Where the lead leaves a small servo, four wires pass through the end wall of a hard plastic case. They need protection there from the edge and from sharp bends.
- Wires: four side by side, each 1.25 mm over the insulation.
- Opening: 6.8 x 3.2 mm with 1 mm corner radii, in a wall 1.07 mm thick above the case's seam and 1.17 mm below it. The seam runs through the opening, so the case closes round the part from above and below.
- Inside, a circuit board begins 1.2 mm behind the lower part of the wall.
- Outside, the part may stand out by up to 4 mm and must flex, since the servo is fitted through a tight frame.
- It stays in place when the lead is tugged, and keeps the wires from sliding.
- Grease traces, -15 to 70 °C.
- Quantity: 200,000 a year.

Because the case closes round the opening, the part can be one piece with a flange on each side of the wall, too large to pull through.

- The neck is 3.7 mm high in a 3.2 mm opening. The seam squeezes it by 0.5 mm, and that presses the rubber on the wires.
- The wires lie in one flat slot, 5.05 x 1.3 mm, so they go in together as a row.
- Behind the wall a rim of 8.2 x 4.6 mm, 0.8 thick, stops a pull from outside and still clears the board.
- Outside, an 8 mm wide flange with an arched top covers the opening.
- A tapered nose reaches 3.2 mm out and spreads the bend of the wires.

NBR is soft enough to be squeezed and bent, and it withstands grease. The part is compression moulded, and a blade that slides in from the side forms the wire slot. How hard a tug it holds is to be tested.

The model, in CadQuery:

```python
"""Grommet. Its origin is the middle of the wire slot, in the case's outer face; the nose points to +y."""

import math
import cadquery as cq

LENGTH = 40.8
DRAFT = 0.5
COVER_SEAM = 4.5
TOP_SEAM = 24.9
LOWER_ROOM = (17.2, 38)  # width and length inside the case, at the room's ceiling (DECK_UNDER)
DECK_UNDER = 21.5
WIRE_D = 1.25
GROMMET_W, GROMMET_H, GROMMET_NOSE = 7.4, 4.8, 3.2
HOOD_W, HOOD_H, HOOD_ARCH, HOOD_T = 8, 5, 0.9, 0.8
NECK_W, NECK_H, NECK_SQUEEZE, GROMMET_RIM = 6.8, 3.2, 0.5, 0.8


def lean(height):
    """What the draft takes off a wall over that height."""
    return height * math.tan(math.radians(DRAFT))


def lower_room(z):
    """Width and length of the room inside the case at that height."""
    return [size + 2 * lean(DECK_UNDER - z) for size in LOWER_ROOM]


def wire_slot():
    return cq.Workplane("XZ").slot2D(4 * WIRE_D + 0.05, WIRE_D + 0.05)


def rounded_rect(width, height, radius):
    return cq.Sketch().rect(width, height).vertices().fillet(radius).reset()


wall = LENGTH / 2 - lean(TOP_SEAM - COVER_SEAM) - lower_room(COVER_SEAM)[1] / 2 + 0.15
nose = (
    cq.Workplane("XZ")
    .placeSketch(
        rounded_rect(GROMMET_W, GROMMET_H, 2).moved(cq.Location((0, 0, -HOOD_T))),
        rounded_rect(GROMMET_W - 0.4, GROMMET_H - 1.2, 1.5).moved(cq.Location((0, 0, -GROMMET_NOSE))),
    )
    .loft()
    .faces(">Y")
    .edges()
    .fillet(0.3)
)

# Flange with an arched top, against the case
left, right = (-HOOD_W / 2, HOOD_H / 2), (HOOD_W / 2, HOOD_H / 2)
hood_outline = (
    cq.Sketch()
    .segment(left, (left[0], -left[1]))
    .segment((right[0], -right[1]))
    .segment(right)
    .arc(right, (0, HOOD_H / 2 + HOOD_ARCH), left)
    .assemble()
    .vertices()
    .fillet(0.6)
    .reset()
)
hood = cq.Workplane("XZ").placeSketch(hood_outline).extrude(-HOOD_T)

# Neck in the case's notch and rim behind the wall
neck = (
    cq.Workplane("XZ")
    .placeSketch(rounded_rect(NECK_W + NECK_SQUEEZE / 2, NECK_H + NECK_SQUEEZE, 1))  # the seam pinches it on the wires
    .extrude(wall)
)
rim = (
    cq.Workplane("XZ")
    .workplane(offset=wall)
    .placeSketch(rounded_rect(NECK_W + 1.4, NECK_H + 1.4, 1.5))
    .extrude(GROMMET_RIM)
)

grommet = (
    nose.union(hood)
    .union(neck)
    .union(rim)
    .cut(wire_slot().extrude(GROMMET_NOSE + 1, both=True))
)

result = grommet
```
